A small toy dog has a body in two halves, left and right. This piece closes the gap between them from chin to chest and carries the speaker. Measure x back from the nose, y from the centre plane, z from the floor.

- Opening, measured at x 21: z 13.8 to 44.4; half width 5.3 at the top, 5.9 at z 33, 8.1 at z 21.5, 7 at z 19, where it steps in to 3, and 2.4 at the foot. Its sides close in by 0.7 degrees toward the front.
- The outer face continues the body's sculpted skin, and a neck bead 3.2 wide and 0.5 proud.
- Each half has a socket, 1.8 along x by 4.2 along z, centred at x 18.7, z 24, and open from y 8.2 to 10.7.
- Speaker: 13 across, 2.5 deep, axis at y 0, z 24, facing forward with its face at x 17. It goes in from behind and is glued into its seat, and its sound must get out at the front.
- The halves close over the panel from the sides; it must not come out afterwards.
- 200,000 a year.

The halves can trap the panel, so it needs no screws: a lug on each side, 1.6 x 4 mm, reaches out to y = 10 and sits in its socket with 0.1 mm of play all round. The socket is 0.7 mm deeper than that, so the moulding gate can stand on a lug's end and leave its mark there, not on the visible face.

I mould it in ABS with a 1.2 mm wall. Ring and holes point along x, so the mould opens that way and the speaker's seat and the sound holes need no slides. The seat is a ring with a 13.2 mm bore and a 0.6 mm shoulder for the speaker's face. The ring stops at z 19.9 and is open below, toward a 3.3 mm port. Three 1.3 mm holes at z 27.9 let the sound out directly. The edge stands 0.05 mm clear of the opening all round. The chest carries a shallow rounded swelling, hollowed behind to the same wall.

The model, in FreeCAD:

```python
"""Chest panel."""

import math
import FreeCAD as App
import Part
from FreeCAD import Vector

WALL = 1.2
LEDGE = 1.0
DRAFT = 1.0
RIB_DRAFT = 0.7
LEAN = 0.02  # the slope of all sculpted faces where they reach their parting line
GLUE = 0.05  # gap between the panel's edge and the opening; no cement goes in here
FAR = 32  # beyond the left side of the dog
MASSES = {
    "skull": (26, 53.2, 17.5, 18.5, 17.6, 0, 2, 0, 0, 0, 0),
    "muzzle": (7.8, 49.9, 8, 10, 7, 12, 3.4, 0.3, 0, 0, 4),
    "jaw": (16.2, 44.8, 15, 11.7, 10, -24, 2.1, 0.2, 0.1, 0, 7),
    "neck": (29.5, 40, 15.3, 13.2, 11.5, 18, 2.3, 0, 0.05, 0, 4),
    "chest": (29.3, 21.3, 17.8, 16, 17, -17, 2.5, -0.05, -0.1, 0, 3),
    "barrel": (49.5, 23.5, 23.5, 15.2, 17.4, 0, 3.1, 0.05, -0.1, 0, 5),
    "rump": (64.2, 26.5, 17.5, 16.3, 18.7, 0, 2.35, 0.15, 0.05, 0, 7),
    "shoulder": (35.3, 21.8, 10.3, 9.5, 9.3, 0, 2.2, 0, 0, 11.5, 4.5),
    "hip": (64.3, 23.8, 12.8, 11.5, 12.3, 0, 2.2, 0, 0, 11, 4),
}
STATIONS = [
    (-0.5, 56.5, -2.5, 52), (3, 56, -0.3, 48), (6, 57, 2, 43.5), (9.5, 59.5, 5, 41), (13, 65, 8, 39.3), (20, 70, 10.5, 38),
    (29, 70.5, 12.3, 37), (37.5, 66.5, 13.5, 36), (42.5, 59, 14.3, 35), (43.5, 51.5, 14.7, 33), (44.3, 46, 14, 30), (45.3, 43.8, 12, 24),
    (46.3, 42.6, 11.7, 16), (47.3, 42, 16.5, 8.5), (48.3, 41.7, 26, 4.5), (49.5, 41.6, 36, 4.5), (51.5, 41.9, 45.5, 6), (56, 43.3, 55, 6),
    (62, 45, 65, 7), (67, 45.2, 74, 11), (71, 44.3, 80.5, 19), (74, 43, 82, 28), (76, 42, 81, 35.5), (77.5, 43.5, 81, 40.5),
]
SKIN_STEPS, SKIN_POINTS = 3, 24  # sections between two stations; spans of a section
COLLAR = (14, 31.2, 0.17, 0.0098)  # its middle line from the side: x and z at the throat, slope, and how the slope grows
COLLAR_W, COLLAR_PROUD = 3.2, 0.5
PANEL_LINE = [(0, 44.4, 0), (5.3, 44.3, 1), (5.4, 40, 10), (5.8, 36.5, 10), (5.9, 33, 4), (7.8, 28.5, 8), (8.1, 21.5, 4), (7, 19, 1.2),
              (3, 18.9, 0.4), (2.4, 13.9, 1.6), (0, 13.8, 0)]
CHEST_FRONT, PANEL_BACK = 10.5, 21  # the x between which the panel's chest lies
SOUND_Z, SOUND_PITCH, SOUND_D = 27.9, 3.3, 1.3
PORT_Z, PORT_D = 16.9, 3.3
BADGE = (14, 22.6, 3.9, 7.2)  # the swelling on the chest: x, z, radius, half width
SPEAKER_D, SPEAKER_H, SPEAKER_X, SPEAKER_Z = 13, 2.5, 17, 24
SPEAKER_BACK, SPEAKER_SEAT, RING_FOOT = SPEAKER_X + SPEAKER_H, 0.6, 19.9  # the ring that holds the speaker
LUG_W, LUG_T, LUG_REACH = 4, 1.6, 10  # the chest panel's lugs
PLAY = 0.2


def height_over_skin(x, out, z):
    """How far a point, out from the centre plane, lies outside the blended masses."""
    total = None
    for cx, cz, rx, ry, rz, tilt, n, flare_along, flare_up, off, blend in MASSES.values():
        c, s = math.cos(math.radians(tilt)), math.sin(math.radians(tilt))
        along, up = ((x - cx) * c + (z - cz) * s) / rx, ((z - cz) * c - (x - cx) * s) / rz
        width = ry * math.exp(flare_along * along + flare_up * up)
        u, v, w = abs(along) + 1e-9, max(out - off, 0) / width, abs(up)
        size = (u**n + v**n + w**n) ** (1 / n)
        own = (size - 1) * size ** (n - 1) / math.hypot(u ** (n - 1) / rx, v ** (n - 1) / width, w ** (n - 1) / rz)
        total = own if total is None else min(total, own) - max(blend - abs(total - own), 0) ** 3 / (6 * blend**2)
    return total + LEAN * out


def crossing(function, inside, outside):
    """Where the function passes through zero between two values."""
    for _ in range(18):
        middle = (inside + outside) / 2
        inside, outside = (middle, outside) if function(middle) < 0 else (inside, middle)
    return inside


def between(rows, t):
    """The row at t, on the cubic B-spline that the rows steer; t = 0 lies at the second row."""
    i = min(int(t), len(rows) - 4)
    f = t - i
    weights = ((1 - f) ** 3, 3 * f**3 - 6 * f**2 + 4, -3 * f**3 + 3 * f**2 + 3 * f + 1, f**3)
    return [sum(w * v for w, v in zip(weights, column)) / 6 for column in zip(*rows[i:i + 4])]


def bow(points):
    """A smooth curve through the points, closed by a straight line."""
    curve = Part.BSplineCurve()
    curve.interpolate(Points=points, Parameters=[float(k) for k in range(len(points))])
    return Part.Wire([curve.toShape(), Part.makeLine(points[-1], points[0])])


def left_loft(wires):
    """A smooth solid through the wires, cut off at the centre plane."""
    left = Part.makeBox(120, 60, 100, Vector(-20, -60, -20))
    return Part.makeLoft(wires, True, False, False, 8).common(left)


def lofted(sections):
    """A smooth solid through half sections, which run on a little past the parting plane and are cut off there."""
    wires = []
    for points in sections:
        middle = (points[0] + points[-1]) * 0.5
        ends = [p + (Vector(0, 1, 0) + (p - middle).normalize() * LEAN) * (p - q).Length
                for p, q in ((points[0], points[1]), (points[-1], points[-2]))]
        wires.append(bow([ends[0], *points, ends[1]]))
    return left_loft(wires)


def skin(depth=0.0):
    """The left half of head, neck and torso, at a depth under the outer face."""
    rows = [STATIONS[0], *STATIONS, STATIONS[-1]]
    spans = len(STATIONS) - 1

    def section(t):
        xa, za, xb, zb = between(rows, t)
        return Vector((xa + xb) / 2, 0, (za + zb) / 2), Vector(xa - xb, 0, za - zb).normalize()

    def outside(p):
        return height_over_skin(p.x, -p.y, p.z) + depth

    first, last = (crossing(lambda t: outside(section(t)[0]) + 0.03, spans / 2, end) for end in (0, spans))
    count = spans * SKIN_STEPS
    places = [first + (last - first) * k / count for k in (0, 0.15, 0.5, *range(1, count), count - 0.5, count - 0.15, count)]
    sections = []
    for t in places:
        centre, up = section(t)
        turns = [math.pi * k / SKIN_POINTS for k in range(SKIN_POINTS + 1)]
        rays = [(up.x * math.cos(a), math.sin(a), up.z * math.cos(a)) for a in turns]
        x, z = centre.x, centre.z
        reach = [crossing(lambda r: height_over_skin(x + r * u, r * v, z + r * w) + depth, 0, FAR) for u, v, w in rays]
        sections.append([Vector(x + r * u, -r * v, z + r * w) for r, (u, v, w) in zip(reach, rays)])
    return lofted(sections)


def outline(corners, grow, height):
    """A closed outline from corners (u, v, radius), counterclockwise, grown all round."""
    starts, ends, arcs = [], [], []
    for i, (u, v, radius) in enumerate(corners):
        before, after = corners[i - 1], corners[(i + 1) % len(corners)]
        # the inward normals of the two sides that meet here
        a = Vector(before[1] - v, u - before[0], 0).normalize()
        b = Vector(v - after[1], after[0] - u, 0).normalize()
        corner, mitre = Vector(u, v, height), (a + b) * (1 / (1 + a.dot(b)))
        if not radius:
            starts.append(corner - mitre * grow)
            ends.append(starts[-1])
            arcs.append(None)
            continue
        bend = math.copysign(radius, a.cross(b).z)  # negative in a hollow corner
        centre, size = corner + mitre * bend, bend + grow
        starts.append(centre - a * size)
        ends.append(centre - b * size)
        angles = [math.atan2(-n.y * size, -n.x * size) for n in ((a, b) if size > 0 else (b, a))]
        arcs.append(Part.ArcOfCircle(Part.Circle(centre, Vector(0, 0, 1), abs(size)), *angles).toShape())
    edges = []
    for i in range(len(corners)):
        k = (i + 1) % len(corners)
        edges.append(Part.makeLine(ends[i], starts[k]))
        if arcs[k]:
            edges.append(arcs[k])
    return Part.Wire(edges)


def drawn(corners, start, end, taper, grow=0.0):
    """An outline in y and z drawn along x, from start, where it has its size, to end; a positive taper narrows it."""
    narrowing = abs(end - start) * math.tan(math.radians(taper))
    solid = Part.makeLoft([outline(corners, grow, start), outline(corners, grow - narrowing, end)], True, True)
    return solid.rotated(Vector(0, 0, 0), Vector(1, 1, 1), 120)  # x, y, z become y, z, x


def along_x(d, z, start, end, y=0.0, taper=0.0):
    """A round post along x, d across at its start; a positive taper narrows it."""
    base, way, length = Vector(start, y, z), Vector(end - start, 0, 0), abs(end - start)
    if taper:
        return Part.makeCone(d / 2, d / 2 - length * math.tan(math.radians(taper)), length, base, way)
    return Part.makeCylinder(d / 2, length, base, way)


def other_side(shape):
    return shape.mirror(Vector(0, 0, 0), Vector(0, 1, 0))


def collar():
    """The bead round the neck, lofted through arches that stand on the skin."""
    x0, z0, slope, bend = COLLAR
    sections = []
    for degrees in range(-15, 196, 15):
        way = Vector(-math.cos(math.radians(degrees)), -math.sin(math.radians(degrees)), 0)

        def on_skin(up):
            def place(r):
                x = MASSES["neck"][0] + r * way.x
                return Vector(x, r * way.y, z0 + slope * (x - x0) + bend * (x - x0) ** 2 + up)
            return place(crossing(lambda r: height_over_skin(place(r).x, abs(place(r).y), place(r).z), 0, FAR))

        low, high = on_skin(-COLLAR_W / 2), on_skin(COLLAR_W / 2)
        middle, up = (low + high) * 0.5, (high - low).normalize()
        out = (way - up * way.dot(up)).normalize()
        arch = [middle + up * (u * COLLAR_W / 2) + out * (v * COLLAR_PROUD)
                for u, v in ((-1.3, -2), (-0.95, 0), (-0.5, 0.8), (0, 1), (0.5, 0.8), (0.95, 0), (1.3, -2))]
        sections.append(bow(arch))
    return left_loft(sections)


def panel_room(grow=0.0):
    """The left half of the room that the chest panel takes."""
    half = [(-y, z, r) for y, z, r in PANEL_LINE[1:-1]]
    return drawn([(2, PANEL_LINE[0][1], 0), *half, (2, PANEL_LINE[-1][1], 0)], PANEL_BACK, -2, RIB_DRAFT, grow)


def badge(depth=0.0):
    x, z, radius, half = BADGE
    centre = Vector(x, 0, z)
    tip = Vector(0, half - depth, 0)
    ellipse = Part.Ellipse(centre + tip, centre + Vector(radius - depth, 0, 0), centre)
    arc = Part.ArcOfEllipse(ellipse, 0, math.pi).toShape()
    profile = Part.Face(Part.Wire([arc, Part.makeLine(centre - tip, centre + tip)]))
    return profile.revolve(centre, Vector(0, 1, 0), 360)


def panel_outside():
    half = skin().fuse(collar()).common(panel_room(-GLUE))
    return half.fuse(other_side(half)).fuse(badge())


def panel_inside():
    back = SPEAKER_BACK
    # the speaker's seat, open toward the port
    ring = along_x(SPEAKER_D + 2 * LEDGE, SPEAKER_Z, back, CHEST_FRONT, taper=-RIB_DRAFT)
    low, high = SPEAKER_Z - LUG_W / 2, SPEAKER_Z + LUG_W / 2
    bar = [(-LUG_REACH, low, 0), (LUG_REACH, low, 0), (LUG_REACH, high, 0), (-LUG_REACH, high, 0)]
    ring = ring.fuse(drawn(bar, back, CHEST_FRONT, -DRAFT))
    mouth = SPEAKER_D + PLAY + 2 * (back + 1 - SPEAKER_X) * math.tan(math.radians(DRAFT))
    ring = ring.cut(along_x(mouth, SPEAKER_Z, back + 1, SPEAKER_X, taper=DRAFT))
    ring = ring.cut(along_x(SPEAKER_D - 2 * SPEAKER_SEAT, SPEAKER_Z, back, CHEST_FRONT - 1, taper=RIB_DRAFT))
    above = Part.makeBox(40, 40, 30, Vector(back - 20, -20, RING_FOOT))
    above.rotate(Vector(back, 0, RING_FOOT), Vector(0, 1, 0), -math.degrees(math.atan(LEAN)))
    ring = ring.common(above)

    half = skin(WALL)
    inside = half.fuse(other_side(half)).fuse(badge(WALL)).cut(ring)
    posts = [along_x(SOUND_D, SOUND_Z, SPEAKER_X - 0.5, CHEST_FRONT - 1, k * SOUND_PITCH) for k in (-1, 0, 1)]
    posts.append(along_x(PORT_D, PORT_Z, SPEAKER_X - 1, CHEST_FRONT - 2, taper=DRAFT))
    return inside.multiFuse(posts)


def panel_lugs():
    root = (SPEAKER_D + LEDGE) / 2
    lug = Part.makeBox(LUG_T, LUG_REACH - root, LUG_W, Vector(SPEAKER_BACK - LUG_T, -LUG_REACH, SPEAKER_Z - LUG_W / 2))
    return [lug, other_side(lug)]


result = panel_outside().cut(panel_inside()).multiFuse(panel_lugs()).removeSplitter()
Part.show(result)
```
